Sonar arrays are screwed through a formed polycarbonate wall to a steel plate inside it, and this spacer must carry each M5 screw's 3 kN squeeze past the plastic while it holds the wall down gently. Measured outward from the steel plate, a rubber washer 8 × 13 mm, 2 thick when free, fills the first 1.7 mm; the wall follows, up to 8 mm thick, with a 9 mm hole that opens from 5.2 mm outward into a seat left by a 118° drill point, 14 mm across at the top. The array must bear on the spacer, never on the wall, and 500 are needed a year for use in seawater.

A 3 kN squeeze would make polycarbonate creep and crack, so the load path is solid 316 from array to plate. The sleeve is 9.7 mm long: 1.7 mm of squeezed rubber plus the thickest wall of 8 mm. A thinner wall simply stays below its head.

The 8 mm shank is 4.9 mm long. A cone then widens to a 13 mm head, at the same slope as the drilled seat, so the two meet over a face and not on an edge. The wall is held between that cone and the rubber, and feels only the rubber's 0.3 mm squeeze however tight the screw is.

The bore is 5.5 mm. The tightest section is the chamfered foot, 7.4 mm across: 3,000 / 19.3 mm² = 156 MPa, below the steel's yield. Turning makes every diameter from bar.

The model, in build123d:

```python
"""Array sleeve. It stands on the steel plate at z = 0, with z outward, and holds the wall between its cone and the rubber washer. Its head bears the array, and ends level with the thickest wall."""

from build123d import *

CLEAR = {3: 3.2, 5: 5.5, 6: 6.6, 8: 9, 10: 11}
SHEET = 8
SEAT_T = 3.5
PAD = (8, 13, 2)
PAD_SQUEEZE = 0.3
SLEEVE_PLAY = 1
SEAT_SLOPE, PAD_FITTED = 0.6, PAD[2] - PAD_SQUEEZE  # the seats in the walls are left by a drill's point of 118 degrees
WALL_SLEEVE = (CLEAR[5], PAD[0], PAD_FITTED + SEAT_T - SEAT_SLOPE * SLEEVE_PLAY / 2, PAD[1], SEAT_SLOPE * (PAD[1] - PAD[0]) / 2)
ARRAY_SLEEVE = (*WALL_SLEEVE, SHEET + PAD_FITTED)


def sleeve_flank(shank_d, shank_l, head_d, rise, length):
    """A sleeve's outside, as (radius, z), from the chamfered end of its shank."""
    return [(shank_d / 2 - 0.3, 0), (shank_d / 2, 0.3), (shank_d / 2, shank_l), (head_d / 2, shank_l + rise), (head_d / 2, length)]


def headed_sleeve(bore, *sizes):
    with BuildPart() as part:
        revolve(turned([(bore / 2, 0), *sleeve_flank(*sizes), (bore / 2, sizes[-1])]), Axis.Z)
    return part.part


def turned(profile):
    """A half section, as (radius, z), to revolve about z."""
    with BuildSketch(Plane.XZ) as sketch:
        with BuildLine():
            Polyline(*profile, close=True)
        make_face()
    return sketch.sketch


result = headed_sleeve(*ARRAY_SLEEVE)
```
